Design the left half of the lifting lid over a drone's cargo hold. It sheds rain and air, and carries no cargo.

Positions are x from the mid plane, y aft from the craft's middle, z from the floor.
- A centre strip, 1.5 mm sheet and level across, is bonded on top. Its edge runs from x = 127 at y = -961 to x = 188 from y = -380 aft. Its top rises from (y -961, z 826) towards (-400, 1204), turns on a 950 mm radius and falls to (690, 1075).
- The hold's side wall has its outer face at x = 346. Its top runs roughly through (y -640, z 903), (-310, 1071) and (690, 1039), with a rubber lip inside it.
- The nose ends at z = 824, the tail starts at y = 692.
- An aluminium rib at x = 272 carries the lid from below on foam tape, and will follow your shape.

Sun, light rain, 120 a year.

The surface is curved both ways, about 1.65 m long, and needed 120 times a year. That suits ASA sheet formed over one mould; an injection mould of this length would not pay. Everything faces upward, so the panel lifts straight off.

Along the inner edge I sink a ledge 1.6 mm below the strip's top, starting at x = 120. The 1.5 mm strip and its glue then finish flush. A sloping groove, 6 mm wide, marks the seam.

From there the section domes outward to a brow at x = 323, then drops to a lip that ends at x = 349. That puts the edge 3 mm outside the wall, with its underside 1 to 2 mm above the wall's top, so water runs off outside and the rubber lip is pressed from above. The brow's fold also stiffens the free edge of a 1.5 mm skin. Front and rear edges keep 2 mm from nose and tail.

The part in FreeCAD (millimetres):

```python
"""Left shoulder."""

import FreeCAD as App
import Part
from FreeCAD import Vector
from math import sqrt, tan

SKIN = 1.5
WAIST_Z = 826
HOOD_X, BROW_X, HOOD_END = 349, 323, 690
STRIP = [(-961, WAIST_Z), (-400, 1204), (HOOD_END, 1075)]  # the centre strip's corners (y, z); it is flat across
STRIP_R, SEAM_W, LEDGE_X, GLUE = 950, 6, 120, 0.1  # each shoulder has a sunk ledge under the strip
SEAM_X = [(-961, 127, 0), (-530, 188, 150), (700, 188, 0)]
BROW_Z = [(-985, 783, 0), (-745, 873, 90), (-300, 1104, 70), (700, 1049, 0)]
LIP_Z = [(-985, 778, 0), (-640, 902, 90), (-310, 1085, 70), (700, 1042, 0)]


def along(line, y):
    """The value at y of a line of straight runs whose corners are blended by parabolas."""
    slopes = [(b[1] - a[1]) / (b[0] - a[0]) for a, b in zip(line, line[1:])]
    value = line[0][1] + slopes[0] * (y - line[0][0])
    for (corner, _, half), before, after in zip(line[1:], slopes, slopes[1:]):
        past = y - corner
        value += (after - before) * (past if past > half else max(past + half, 0) ** 2 / (4 * half))
    return value


def steps(start, end, count):
    return [start + (end - start) * k / count for k in range(count + 1)]


def bowed(a, b, bulge, count=4):
    """Points of a parabola from a to b whose middle stands off the chord by the vector bulge."""
    a, b, bulge = Vector(*a), Vector(*b), Vector(*bulge)
    return [a + (b - a) * t + bulge * (4 * t * (1 - t)) for t in steps(0, 1, count)]


def spline(points):
    curve = Part.BSplineCurve()
    curve.interpolate(Points=points, Parameters=steps(0.0, 1.0, len(points) - 1))
    return curve.toShape()


def lofted(rows, spans, close, wall, axis, out):
    """A solid through rows of points that lie across axis, less a wall. Each span of points is one edge, and close(row) gives
    the corners that shut a row. out says roughly which way the skin faces."""
    wires = []
    for i, row in enumerate(rows):
        points = []
        for j, p in enumerate(row):
            run = rows[min(i + 1, len(rows) - 1)][j] - rows[max(i - 1, 0)][j]
            before = row[max(j, 1)] - row[max(j, 1) - 1]
            after = row[min(j + 1, len(row) - 1)] - row[min(j + 1, len(row) - 1) - 1]
            a, b = run.cross(before).normalize(), run.cross(after).normalize()
            middle = run.cross(row[-1] - row[0])
            shift = (a + b) * (-wall / (1 + a.dot(b)) * (1 if middle.dot(out) > 0 else -1))
            points.append(p + shift - run * (shift.dot(axis) / run.dot(axis)))
        edges, first = [], 0
        for count in spans:
            some, first = points[first : first + count + 1], first + count
            edges.append(spline(some) if count > 1 else Part.makeLine(*some))
        corners = [points[-1], *close(points), points[0]]
        wires.append(Part.Wire(edges + [Part.makeLine(a, b) for a, b in zip(corners, corners[1:])]))
    return Part.makeLoft(wires, True, False, False, 8)


def block(x, y, z):
    return Part.makeBox(x[1] - x[0], y[1] - y[0], z[1] - z[0], Vector(x[0], y[0], z[0]))


def rounded_path(corners, radius):
    """For each inner corner: where its arc starts and where it ends, each with the heading there."""
    for a, b, c in zip(corners, corners[1:], corners[2:]):
        into, out = (b - a).normalize(), (c - b).normalize()
        run = radius * tan(into.getAngle(out) / 2)
        yield (b - into * run, into), (b + out * run, out)


(ARC_FRONT, RISE), (ARC_REAR, FALL) = next(rounded_path([Vector(0, *corner) for corner in STRIP], STRIP_R))
ARC_CENTRE = ARC_FRONT + Vector(0, RISE.z, -RISE.y) * STRIP_R


def strip_z(y, under=0.0):
    """The height of the centre strip's top, or of a surface that lies under it."""
    for end, way, side in ((ARC_FRONT, RISE, -1), (ARC_REAR, FALL, 1)):
        if (y - end.y) * side > 0:
            return end.z + ((y - end.y) * way.z - under) / way.y
    return ARC_CENTRE.z + sqrt((STRIP_R - under) ** 2 - (y - ARC_CENTRE.y) ** 2)


def shoulder_row(y):
    """The left shoulder's section at y, outward: ledge, seam, dome, lip."""
    x, z, sunk, brow, lip = along(SEAM_X, y), strip_z(y), strip_z(y, SKIN + GLUE), along(BROW_Z, y), along(LIP_Z, y)
    dome = bowed((x + SEAM_W, y, z), (BROW_X, y, brow), (0, 0, 2 + (z - brow) / 6))
    edge = Vector(2 * HOOD_X - BROW_X, y, 2 * lip - brow)
    return [Vector(LEDGE_X - 30, y, sunk), Vector(x + 0.5, y, sunk), *dome, edge]


def shoulder_body(wall):
    rows = [shoulder_row(y) for y in steps(-985, HOOD_END + 30, 42)]
    close = lambda row: [Vector(p.x, p.y, 700) for p in (row[-1], row[0])]
    return lofted(rows, [1, 1, 4, 1], close, wall, Vector(0, 1, 0), Vector(0, 0, 1))


shoulder = shoulder_body(0)
shoulder = shoulder.common(block((LEDGE_X, HOOD_X), (-1000, HOOD_END), (WAIST_Z, 1300)))
shoulder = shoulder.cut(shoulder_body(SKIN))

result = shoulder
Part.show(result)
```
